Two cradles that hold a 300 kg roll slide on a pair of size 25 guide rails, each 940 mm long and 23 mm wide, with M6 screws every 60 mm. Something must carry each rail above a 12.7 mm frame plate so that the cradles' feet, whose underside runs 34 mm above the rail's seat, pass over lids 61.5 mm above the plate. The frame itself is held only 230 mm either side of its middle, while each cradle puts 0.94 kN on one rail up to 385 mm out, with 112 N m more when the vehicle brakes; end bars are bolted across both ends, and 40 are needed a year.

The feet have to clear the lids, so the rail's seat must be at least 28 above the plate. I put it 39 up, which leaves almost 12 between lid and foot. A solid bar of that height also serves as the frame's stiffening rib. At the frame's support it sees 0.94 kN × 155 mm + 112 = 258 N m, and even at a rail screw's hole, without help from the plate, that stays under 40 MPa.

Bright flat bar in S235 is sawn to 946, milled to 43.3 high and grooved 2 deep and 23.05 wide, so the groove sets the rail straight. The width of 30 leaves a shoulder on both sides of it. Sixteen M6 threads hold the rail, five M8 from below pull the bar into the frame's own groove, and an M8 in each end takes the end bar. A 9 mm cross hole lets a sensor lead through.

CAD program (build123d, mm):

```python
"""Rail bed."""

import math
from functools import cache
from build123d import *

THICK = 12.7
PITCH = {3: 0.5, 4: 0.7, 5: 0.8, 6: 1, 8: 1.25, 10: 1.5, 12: 1.75}
SINK = 2
SEAT_R = 8


def tan(angle):
    return math.tan(math.radians(angle))


LEAD_WAY = 9
RUN = 0.05
TABLE_TOP = 618
RAIL_W = 23
RAIL_PITCH = 60
BLOCK_H = 36
RAIL_GROOVE = RAIL_W + RUN
SHIFT_RAIL_Z = TABLE_TOP - SINK
FRAME_Z = SHIFT_RAIL_Z + BLOCK_H - SINK
FRAME_TOP = FRAME_Z + THICK
BED_TOP = 704
BED_W = 30
RAIL_L = 940
BED_Z = FRAME_TOP - SINK
BED_BOLTS = (-420, -240, 0, 240, 420)
BED_WAY = (180, 678)
RAIL_HOLES = [RAIL_PITCH * (k + 0.5) for k in range(-8, 8)]
FRAME_END = RAIL_L / 2 + 3
BED_SCREW_Z = 674
CUT = Mode.SUBTRACT
X, Y, Z = Vector(1, 0, 0), Vector(0, 1, 0), Vector(0, 0, 1)
AXES = {"X": X, "Y": Y, "Z": Z}
UPWARD = (Align.CENTER, Align.CENTER, Align.MIN)


def spot(axis, along, u, v):
    """A point on an axis-parallel line; u and v are the other two coordinates in the order x, y, z."""
    return Vector({"X": (along, u, v), "Y": (u, along, v), "Z": (u, v, along)}[axis])


def block(x0, x1, y0, y1, z0, z1, mode=Mode.ADD):
    with Locations(((x0 + x1) / 2, (y0 + y1) / 2, (z0 + z1) / 2)):
        Box(abs(x1 - x0), abs(y1 - y0), abs(z1 - z0), mode=mode)


def rounds(d, axis, a, b, at=((0, 0),), mode=Mode.ADD):
    with Locations(*(Plane(spot(axis, min(a, b), u, v), z_dir=AXES[axis]) for u, v in at)):
        Cylinder(d / 2, abs(b - a), align=UPWARD, mode=mode)


def holes(d, axis, a, b, at=((0, 0),)):
    rounds(d, axis, a, b, at, CUT)


def blind_taps(d, axis, mouth, depth, at=((0, 0),)):
    """Blind threads, to depth from the mouth (negative: against the axis), over the tap drill and its point."""
    way, core = math.copysign(1, depth), d - PITCH[d]
    floor = mouth + depth + way * 3 * PITCH[d]
    holes(d, axis, mouth, mouth + depth, at)
    holes(core, axis, mouth, floor, at)
    with Locations(*(Plane(spot(axis, floor, u, v), z_dir=AXES[axis] * way) for u, v in at)):
        Cone(core / 2, 0, core / 2 / tan(59), align=UPWARD, mode=CUT)


def window(plane, w, h, r, at, depth, mode=CUT):
    """Rounded rectangles on a plane, cut (or raised) along its normal."""
    with BuildSketch(plane) as sketch:
        with Locations(*at):
            RectangleRounded(w, h, r)
    extrude(sketch.sketch, amount=depth, dir=plane.z_dir, mode=mode)


def seats(z, depth, length, width, at, r=SEAT_R):
    """Milled seats in a plate's face at z; a negative depth goes down."""
    window(Plane.XY.offset(z), length, width, r, at, depth)


def seat_between(a, b):
    """Length and middle of a seat that is straight from a to b."""
    return abs(b - a) + 2 * SEAT_R + 2, (a + b) / 2


BED_H, BED_TAP = BED_TOP - BED_Z, 14
BED_GROOVE = (seat_between(-FRAME_END, FRAME_END)[0], RAIL_GROOVE, [(0, 0)])


@cache
def make_rail_bed():
    """Screwed into a groove of the frame, 2 deep: z = 0 is the bar's underside, 2 below the plate's top. Its own groove locates the rail."""
    with BuildPart() as part:
        block(-FRAME_END, FRAME_END, -BED_W / 2, BED_W / 2, 0, BED_H)
        seats(BED_H, -SINK, *BED_GROOVE)
        blind_taps(6, "Z", BED_H - SINK, -BED_TAP, [(x, 0) for x in RAIL_HOLES])
        blind_taps(8, "Z", 0, BED_TAP - 2, [(x, 0) for x in BED_BOLTS])
        for s in (-1, 1):
            blind_taps(8, "X", s * FRAME_END, -s * BED_TAP, [(0, BED_SCREW_Z - BED_Z)])
        holes(LEAD_WAY, "Y", -BED_W / 2, BED_W / 2, [(BED_WAY[0], BED_WAY[1] - BED_Z)])
    return part.part


result = make_rail_bed()
```
